- Middle body of a hollow robot wrist. It turns between two neighbours on oblique joints, so that the wrist bends.
- The joint centres are 132 mm apart on its centre line. Each joint axis leans 35° from that line, in mirror image. Depths run inward from each centre along its joint axis.
- At each joint: a bearing 166 mm outside, at 10.3 to 18.3 mm, held by a ring nut M172 x 1 whose rim lies over the mouth at 3.3 mm; a turning gear ring, radii 61 to 79.5 mm, reaching 33 mm deep; a 106 × 8 mm bearing at 31 to 39 mm, in which a 90 mm sleeve with bevel teeth turns, reaching 56 mm deep. The two gear rings mesh inside the body, and so do the two sleeves.
- One joint also has a bevel ring: 106.1 mm spigot from 26 to 31 mm, eight 3 mm pins on a 111.6 mm circle.
- Neighbours are 185 mm across. A notch on each stands at a mark on this body's short side when the joint is at zero.
- A plastic elbow guards the hoses from the sleeves' teeth. Its 22 mm foot, rounded to 75.9 mm radius, is glued to the inside of the long side.
- Load: 15 kg tool within 0.35 m; 150 N m peak.
- Gears need greasing. Overspray outside. 300 yearly.

Two leaning bores with deep pockets meet inside a body that is 233 mm long on one side and only 20 mm on the other. Milled from solid, most of the block would become chips, so I sand-cast it in aluminium round a core that forms both pockets.

Each oblique side is then faced, bored and threaded in one chucking, which keeps thread, 166 mm seat and 106 mm seat on one axis. The outside is 185 mm at the seams, to run flush with the neighbours.

Each pocket is 161 mm wide and 36 mm deep, so the gear ring turns with 1 mm round it and 3 mm ahead of it. A hub of 119 mm stands in the pocket and carries the inner bearing. A sand core can lie more than 1 mm off. If it formed the pocket's wall and the hub's outside to finished size, the gear ring would then rub. So the core leaves 3 mm to spare on both, which is turned off in that same chucking. One hub has reamed holes for the bevel ring's eight pins. The other has a groove for a retaining ring, as no bevel ring holds its bearing. Two plugged M6 ports lead grease to the sleeves' teeth in the middle bore. The hubs shut the pockets off from there, so these two alone would leave the gear rings dry. A third plugged M6 port is drilled through into both pockets at the middle groove, 35 mm to one side of the short side's middle. In the middle itself, its thread would come within 0.4 mm of both bearing seats.

CAD program (CadQuery, mm):

```python
"""Wedge."""

import math
import cadquery as cq

OBLIQUE = 35
WEDGE_LEN = 132
SLIP, RETAINER = 0.02, (0.7, 2.3, 1)      # play of a slim bearing's ring that is set with retaining compound; groove depth, wall and thickness of its spiral retaining ring
RETAINER_GROOVE = RETAINER[2] + 0.05
SEAM_R = 92.5
MAIN_BEARING = (150, 166)
HAND_BEARING = (90, 106)
RACE_W = 8
NUT_THREAD = 172
NUT_LEN = 7
NUT_RELIEF = 1.6
NUT_RIM = 3
SHOULDER_R = 80.5
SEAM_GAP = 0.3
SEAM_RACE = SEAM_GAP + NUT_RIM + NUT_LEN       # the oblique bearing begins here
HUB_R = 59.5
HUB_Z = 26
HUB_RACE = 31
POCKET_Z = 36
WEDGE_BACK = (8, 76)
TILT = cq.Location((0, 0, 0), (0, 1, 0), OBLIQUE)
TILT_AXIS = (0, 0, 0), (0, 1, 0)
MIDDLE = (0, 0, WEDGE_LEN / 2)


def polar(r, angle):
    return r * math.cos(math.radians(angle)), r * math.sin(math.radians(angle))


def ellipse(x_radius, y_radius, center, lean=0):
    """An elliptical face, leaning about y."""
    c, s = polar(1, lean)
    return cq.Face.makeFromWires(
        cq.Wire.makeEllipse(x_radius, y_radius, cq.Vector(*center), cq.Vector(-s, 0, c), cq.Vector(c, 0, s))
    )


def wedge_outer():
    """Two like halves, each from an oblique seam to the middle plane, where a fine groove runs round."""
    mouth = SEAM_GAP + NUT_RIM
    seam = cq.Face.makeFromWires(cq.Wire.makeCircle(SEAM_R, cq.Vector(0, 0, mouth), cq.Vector(0, 0, 1)))
    waist = ellipse(SEAM_R / math.cos(math.radians(5)), SEAM_R, (0, 0, 20), 5)
    middle = [ellipse(79 - sink, 90.5 - sink, (13, 0, WEDGE_LEN / 2 - 1 + sink)) for sink in (0, 1)]
    sections = [seam.moved(TILT), waist.moved(TILT), *middle]
    half = cq.Solid.makeLoft([section.outerWire() for section in sections], True)
    return cq.Workplane(obj=half).mirror("XY", MIDDLE, union=True)


def wedge_hollow():
    """One side's bores, about its oblique axis, as far as the middle plane."""
    mouth, hub = SEAM_GAP + NUT_RIM, (HAND_BEARING[1] + SLIP) / 2
    thread, seat = NUT_THREAD / 2, MAIN_BEARING[1] / 2
    bores = (
        cq.Workplane("XZ")
        .moveTo(0, -5)
        .lineTo(thread + 0.5, -5)
        .lineTo(thread + 0.5, mouth)
        .lineTo(thread, mouth + 0.5)
        # thread of the ring nut and its relief
        .lineTo(thread, SEAM_RACE - NUT_RELIEF)
        .lineTo(thread + 0.3, SEAM_RACE - NUT_RELIEF)
        .lineTo(thread + 0.3, SEAM_RACE)
        # seat of the main bearing
        .lineTo(seat + 0.5, SEAM_RACE)
        .lineTo(seat, SEAM_RACE + 0.5)
        .lineTo(seat, SEAM_RACE + RACE_W)
        .lineTo(SHOULDER_R, SEAM_RACE + RACE_W)
        # pocket around the hub
        .lineTo(SHOULDER_R, POCKET_Z - 1)
        .tangentArcPoint((-1, 1))
        .lineTo(HUB_R + 1, POCKET_Z)
        .tangentArcPoint((-1, -1))
        .lineTo(HUB_R, HUB_Z)
        # seat of the hand bearing and the middle bore
        .lineTo(hub + 0.5, HUB_Z)
        .lineTo(hub, HUB_Z + 0.5)
        .lineTo(hub, HUB_RACE + RACE_W)
        .lineTo(51, HUB_RACE + RACE_W)
        .lineTo(51, 130)
        .lineTo(0, 130)
        .close()
        .revolve(360, (0, 0, 0), (0, 1, 0))
        .rotate(*TILT_AXIS, OBLIQUE)
    )
    beyond = cq.Workplane("XY", origin=MIDDLE).box(400, 400, 234, centered=(True, True, False))
    wall = cq.Workplane("XY", origin=(85, 0, 0)).box(115, 120, 300, centered=(False, True, False))
    back = (
        cq.Workplane("XY", origin=(50, 0, 30))
        .box(150, 140, 270, centered=(False, True, False))
        .cut(cq.Workplane("XY", origin=(WEDGE_BACK[0], 0, 0)).circle(WEDGE_BACK[1]).extrude(300))
    )
    return bores.cut(beyond).cut(wall).cut(back)


def drill(d, depth):
    """A blind hole along -z, which ends in the drill's point."""
    return (
        cq.Workplane("XZ")
        .polyline([(0, 1.5), (d / 2, 1.5), (d / 2, -depth), (0, -depth - 0.3 * d)])
        .close()
        .revolve(360, (0, 0, 0), (0, 1, 0))
    )


def port(place, direction, depth, thread):
    """A 5 mm hole with an M6 thread for its plug, sunk against the direction."""
    mouth = cq.Plane(origin=place + direction * 1.5, normal=direction)
    bore = cq.Workplane(mouth).circle(5 / 2).extrude(-(depth + 3))
    return bore.union(cq.Workplane(mouth).circle(6 / 2).extrude(-(thread + 1.5)))


outer = wedge_outer()
hollow = wedge_hollow()
wedge = outer.cut(hollow).cut(hollow.mirror("XY", MIDDLE))

# on the other side the bevel ring holds the bearing
groove = (
    cq.Workplane("XY", origin=(0, 0, HUB_RACE - RETAINER_GROOVE))
    .circle((HAND_BEARING[1] + SLIP) / 2 + RETAINER[0])
    .extrude(RETAINER_GROOVE)
    .rotate(*TILT_AXIS, OBLIQUE)
    .mirror("XY", MIDDLE)
)
wedge = wedge.cut(groove)

dowel = drill(3, 6).rotate((0, 0, 0), (1, 0, 0), 180).val()
hub_dowels = (
    cq.Workplane("XY", origin=(0, 0, HUB_Z))
    .polarArray(111.6 / 2, 22.5, 360, 8)
    .eachpoint(lambda place: dowel.moved(place), useLocalCoordinates=True)
    .rotate(*TILT_AXIS, OBLIQUE)
)
wedge = wedge.cut(hub_dowels)

# Two plugged holes beside the wedge's middle seam lead to the teeth of the sleeves in the middle bore.
start = cq.Vector(0, 0, WEDGE_LEN / 2 - 7)
for angle in (48, 60):
    ray = cq.Vector(*polar(1, angle), 0)
    inside = cq.Edge.makeLine(start, start + ray * 200).intersect(outer.val())
    reach = sum(edge.Length() for edge in inside.Edges())
    wedge = wedge.cut(port(start + ray * reach, ray, 36, 10))

# a third plugged hole, from the groove into both pockets, greases the gear rings; it starts 1.5 mm outside the groove's floor, to clear the slopes beside it
# its thread ends short of the pockets, so that the plug can't be wound in among the teeth
wedge = wedge.cut(port(cq.Vector(*polar(70, 149), WEDGE_LEN / 2), cq.Vector(*polar(1, 149), 0), 18, 11))

# the zero marks of both joints, on the short side
marks = (
    drill(3, 1)
    .rotate((0, 0, 0), (0, 1, 0), -90)
    .translate((-SEAM_R, 0, SEAM_RACE - 3))
    .rotate(*TILT_AXIS, OBLIQUE)
)
wedge = wedge.cut(marks).cut(marks.mirror("XY", MIDDLE))

result = wedge
```
